Five springs at 0.19 mm pitch straighten the thumb of a rehabilitation glove at its middle joint; this is the lowest, which must also keep the pack from being drawn out, against about 5 N. With the thumb straight, the five must already lift with 0.02 N m. From the thumb's end joint, X forward and Z out of the back, it turns on a 2.5 mm pin at (-52.4, 11.5), where it lies on a floor that rises forward by 16 degrees. From 26 mm behind the joint it slides on a level floor at Z 13.8, in a guide 8 mm wide and 1.2 mm high. A groove 4.8 mm wide and 1.1 mm deep in that floor is closed 17 mm behind the joint. In use the spring slides back 9 mm from a rest position 5 mm behind the joint. It goes in first, from the rear, through the empty guide; the other four follow above it. One per glove, 50 a year, near sweaty skin.

The stop can be part of the spring itself, because this leaf goes in alone. A tab 2.6 mm wide is bent down at its tip, reaching 0.8 mm below the leaf. Leaf and tab are then 0.96 mm high and pass the empty guide of 1.2 mm. Once the tab has dropped into the groove, the other four leaves leave only 0.3 mm to rise, so it cannot climb out. It meets the groove's end after nearly 13 mm, beyond the 9 mm of use.

It is 301 stainless spring strip, 0.15 mm thick and 7.5 mm wide, cut by laser and bent. The tab's inner radius is 0.6 mm, four thicknesses. A 5 N tug acting 0.8 mm down the tab bends it with 4 N mm, about 400 MPa.

The leaf is about 54 mm long. In place, with the thumb straight, it leaves the pin's floor at 16 degrees and arches over to lie level in the guide. A 2.8 mm hole turns on the pin.

Made to that shape, the leaf would not lift the straight thumb at all. So its two bends, both at a radius of 30 mm, are each opened by 15 degrees more: the first turns down by 4 degrees, the second up by 18. The free leaf thus turns up by 14 degrees from pin to guide instead of down by 16, and is pressed back by 30 degrees, or 0.52 rad, when fitted.

One leaf's bending stiffness is 190 000 N/mm² × 0.0021 mm⁴, about 400 N mm². Even spread over all 48 mm from pin to tip, the bending of five leaves opened alike gives 5 × 400 × 0.52 / 48 = 22 N mm, or 0.022 N m, against the 0.02 needed. They bend mostly between pin and guide, so the true lift is somewhat higher, which leaves a little for friction.

The part in CadQuery (millimetres):

```python
"""Thumb stop leaf."""

import math
import cadquery as cq

CLEAR_D = 2.8
LEAF_W = 7.5
LEAF_T = 0.25  # a separate leaf, the root leaf, that lies over this pack at the pin
FILM = 0.04  # room between two leaves; bare steel would bind in the short guides, so each carries a clear PTFE film
THUMB_PACK = (5, 0.15)  # count and thickness; thin leaves bear a long preload; fewer of them lift less
count, thick = THUMB_PACK
THUMB_H = count * (thick + FILM) - FILM
SLIDE_PLAY = 0.3
BEND_R, FOLD, TIP_R = 15, 4, 1.5  # FOLD: the tightest inner radius, in thicknesses
PACK_END = 6
TAB_W = 2.6
TAB_ROOT = 0.3
TAB_SHARE = 0.85
THUMB_PRELOAD = 30  # degrees by which the leaf's bends open further when free than they sit
TONGUE_H = 0.8
SLIDING_ROOT = TONGUE_H + LEAF_T + SLIDE_PLAY
SLIDING_THUMB = SLIDING_ROOT + FILM + THUMB_H
THUMB_GUIDE_Z = 13.8
THUMB_LEAF_END = 5
THUMB_ARCH = (11, 28.5, 30)  # the leaves' crest ahead of the pin, their foot behind the end joint, and the crest's radius
CUFF_POST, CUFF_TILT = (-53, 13.7), 16  # x and z, and degrees


def spot(point, heading, x=0, z=0):
    """The point (x, z) so far ahead of and above another, seen along its heading."""
    a = math.radians(heading)
    return point[0] + x * math.cos(a) - z * math.sin(a), point[1] + x * math.sin(a) + z * math.cos(a)


def routed(corners):
    """The heading and the steps (run, angle, middle radius) of a strip whose middle runs through corners (x, z, middle radius)."""
    legs = [(b[0] - a[0], b[1] - a[1]) for a, b in zip(corners, corners[1:])]
    slopes = [math.degrees(math.atan2(z, x)) for x, z in legs]
    angles = [b - a for a, b in zip(slopes, slopes[1:])] + [0]
    taken = [0] + [c[2] * math.tan(math.radians(abs(a)) / 2) for c, a in zip(corners[1:], angles)]
    steps = [(math.hypot(*leg) - taken[i] - taken[i + 1], angles[i], corners[i + 1][2]) for i, leg in enumerate(legs)]
    return slopes[0], steps


def freed(steps, preload):
    """The steps before the strip is fitted: its bends share the preload equally and keep their radii."""
    bends = steps[:-1]
    return [(run, angle + preload / len(bends), radius) for run, angle, radius in bends] + steps[-1:]


def along(point, heading, steps):
    """The points and headings at the ends of each run and in the middle of each bend."""
    places = [(point, heading)]
    for run, angle, radius in steps:
        point = spot(point, heading, run)
        places.append((point, heading))
        if angle:
            rise = math.copysign(radius, angle)
            centre = spot(point, heading, z=rise)
            for _ in range(2):
                heading += angle / 2
                point = spot(centre, heading, z=-rise)
                places.append((point, heading))
    return places


def lay(places, width, thick):
    """The strip through these places, drawn from the side."""
    over = [spot(*place, z=thick / 2) for place in places]
    under = [spot(*place, z=-thick / 2) for place in reversed(places)]
    profile = cq.Workplane("XZ", origin=(0, width / 2, 0)).moveTo(*over[0]).lineTo(*over[1])
    for middle, end, after in zip(over[2::3], over[3::3], over[4::3]):
        profile = profile.threePointArc(middle, end).lineTo(*after)
    profile = profile.lineTo(*under[0]).lineTo(*under[1])
    for middle, end, after in zip(under[2::3], under[3::3], under[4::3]):
        profile = profile.threePointArc(middle, end).lineTo(*after)
    return profile.close().extrude(width)


# The lowest leaf of the pack, from the pin through the guide
pin = spot(CUFF_POST, CUFF_TILT, z=thick / 2 - SLIDING_THUMB)
start = spot(pin, CUFF_TILT, -PACK_END)
high = THUMB_GUIDE_Z + thick / 2
heading, steps = routed([
    (*start, 0),
    (*spot(pin, CUFF_TILT, THUMB_ARCH[0]), THUMB_ARCH[2]),
    (-THUMB_ARCH[1], high, 2 * BEND_R),
    (-THUMB_LEAF_END, high, 0),
])
places = along(start, heading, freed(steps, THUMB_PRELOAD))
leaf = lay(places, LEAF_W, thick)
leaf = leaf.edges().filter(lambda e: e.Length() < 2 * thick).fillet(TIP_R)  # the corners of both tips

# The hook at the tip. It passes the empty guide, and the other leaves then hold it down.
fold = FOLD * thick
tab = [
    (TAB_ROOT, -90, fold + thick / 2),
    (TAB_SHARE * count * (thick + FILM) - fold, 0, 0),
]
leaf = leaf.union(lay(along(*places[-1], tab), TAB_W, thick))

# The hole for the pin
tilt = math.radians(CUFF_TILT)
eye = cq.Plane(origin=(pin[0], 0, pin[1]), xDir=(0, 1, 0), normal=(-math.sin(tilt), 0, math.cos(tilt)))
leaf = leaf.cut(cq.Workplane(eye).circle(CLEAR_D / 2).extrude(0.5, both=True))

result = leaf
```
